A water-filled drum turns on a fixed 20 mm axle, and this part keeps the water away from it. It joins the drum's two steel end discs, each 3 mm thick with a 30.4 mm centre hole. Measured from the drum's middle, their inner faces must stand 447 mm out on each side, square to the axis. A bush with a 25.1 mm body, 20 mm long, is held by interference in each end, its flange resting 455 mm from the middle. In normal work the axle bows up to 0.9 mm between the bushes. A jerk loads each bush with 625 N sideways. The joints to the discs must be watertight. Yearly need: 2,000.

I take 32 x 4 mm S235 precision tube, 910 mm long, because its 24 mm bore already leaves 2 mm all round the axle. Only the ends need work.

Each end is turned down to 30 mm from 447 mm outward. That gives a 1 mm shoulder which spaces the discs and squares them without a fixture gauge. The land runs 5 mm past the disc's outer face, which is room for a fillet weld all round.

The bush seats are 25 mm in diameter, so the bushes go in 0.1 mm tight. They are 24 mm deep for a 20 mm bush, and 2.5 mm of wall is left around them. I drill and ream them after the drum is welded, since the heat would pull a finished seat out of round. Chamfers of 0.5 mm lead in the discs and bushes.

CAD program (FreeCAD, mm):

```python
"""Axle tube."""

import FreeCAD as App
import Part
from FreeCAD import Vector

DRUM_W = 920
HEAD_T = 3
HEAD_INSET = 10
CHAMFER = 0.5  # on turned and reamed ends
HEAD_X = DRUM_W / 2 - HEAD_INSET  # outer face of a head
AXLE_TUBE_D, AXLE_TUBE_WALL, AXLE_TUBE_L = 32, 4, 910
HEAD_SEAT_D, STEP_X = 30, HEAD_X - HEAD_T  # the tube's steps space and square the heads
BUSH_SEAT_D, BUSH_SEAT_L = 25, 24

end_z = AXLE_TUBE_L / 2

body = Part.makeCylinder(AXLE_TUBE_D / 2, STEP_X)
head_seat = Part.makeCylinder(HEAD_SEAT_D / 2, end_z - STEP_X, Vector(0, 0, STEP_X))
bore = Part.makeCylinder(AXLE_TUBE_D / 2 - AXLE_TUBE_WALL, end_z)
bush_seat = Part.makeCylinder(BUSH_SEAT_D / 2, BUSH_SEAT_L, Vector(0, 0, end_z - BUSH_SEAT_L))
half = body.fuse(head_seat).cut(bore).cut(bush_seat)

end_edges = [e for e in half.Edges if e.BoundBox.ZMin > end_z - CHAMFER]
half = half.makeChamfer(CHAMFER, end_edges)

result = half.fuse(half.mirror(Vector(0, 0, 0), Vector(0, 0, 1)))
Part.show(result)
```
